The tube is the body of a sanding drum that turns at 1,420 rpm. Abrasive cloth 1 mm thick is wound round it, and the cloth's surface must run at a radius of 63.5 mm. Boards up to 550 mm wide pass under it and press with 230 N, and bending there must be lost among hundredths of a millimetre. Two discs of 118.95 mm diameter and 14 mm rim carry it, with their inner faces 272 mm from the middle at one end and 252 mm at the other. At each end a cloth tail 22 mm wide turns inward to a clip inside the tube. The bearings leave 720 mm between them. It works in wood dust, and we build ten a year.

Cloth and radius fix the outside at 125 mm. I turn it from 6061 tube, outside and also inside over the whole length, because an uneven wall at 1,420 rpm would shake the machine.

With a 116 mm bore the wall is 4.5 mm. Under 230 N the tube bends 5 × 230 × 636³ / (384 × 69,000 × 3.1 million) = 0.004 mm, so nothing thicker is needed.

Each end is bored to 119 mm, 46 mm deep at one and 66 mm at the other. The discs go home against those shoulders, and 0.05 mm on the diameter is left for retaining compound. The wall there is still 3 mm.

The length of 636 mm gives 43 mm beyond the widest board at each side. A slot 3 mm wide and 22.5 mm deep is milled in each end for the cloth's tail, and stops short of the disc.

CAD program (FreeCAD, mm):

```python
"""Drum tube."""

import FreeCAD as App
import Part
from FreeCAD import Vector

SIDES = RIGHT, LEFT = -1, 1
LEAD_IN = 0.5  # chamfer at the mouth of each seat
DRUM_D, DRUM_BORE, DRUM_L = 125, 116, 636
TAIL_SLOT = (3, 22.5)
DISC_SEAT = 119
DISC_DEPTH = {RIGHT: 46, LEFT: 66}


def half_section(outline):
    """The face that a turned piece is revolved from; the outline's points are (diameter, z)."""
    points = [Vector(d / 2, 0, z) for d, z in outline]
    return Part.Face(Part.makePolygon(points + points[:1]))


TUBE_ENDS = (-DRUM_L / 2, DRUM_L / 2)


def tube_outline(d, bore, length, seat, depths):
    """A tube with a seat bored in each end."""
    lower, upper = [[(d, length / 2), (seat + 2 * LEAD_IN, length / 2), (seat, length / 2 - LEAD_IN), (seat, length / 2 - depth), (bore, length / 2 - depth)] for depth in depths]
    return upper + [(dia, -z) for dia, z in lower[::-1]]


def slot_face(width, reach, z):
    """A round-ended slot on the YZ plane, reaching up and down from z."""
    r = width / 2
    top, bottom = z + reach - r, z - reach + r
    edges = [
        Part.LineSegment(Vector(0, r, bottom), Vector(0, r, top)),
        Part.Arc(Vector(0, r, top), Vector(0, 0, top + r), Vector(0, -r, top)),
        Part.LineSegment(Vector(0, -r, top), Vector(0, -r, bottom)),
        Part.Arc(Vector(0, -r, bottom), Vector(0, 0, bottom - r), Vector(0, r, bottom)),
    ]
    return Part.Face(Part.Wire([e.toShape() for e in edges]))


DRUM_TUBE = tube_outline(DRUM_D, DRUM_BORE, DRUM_L, DISC_SEAT, DISC_DEPTH.values())

tube = half_section(DRUM_TUBE).revolve(Vector(0, 0, 0), Vector(0, 0, 1), 360)
for z in TUBE_ENDS:
    tube = tube.cut(slot_face(*TAIL_SLOT, z).extrude(Vector(DRUM_D, 0, 0)))

result = tube.removeSplitter()
Part.show(result)
```
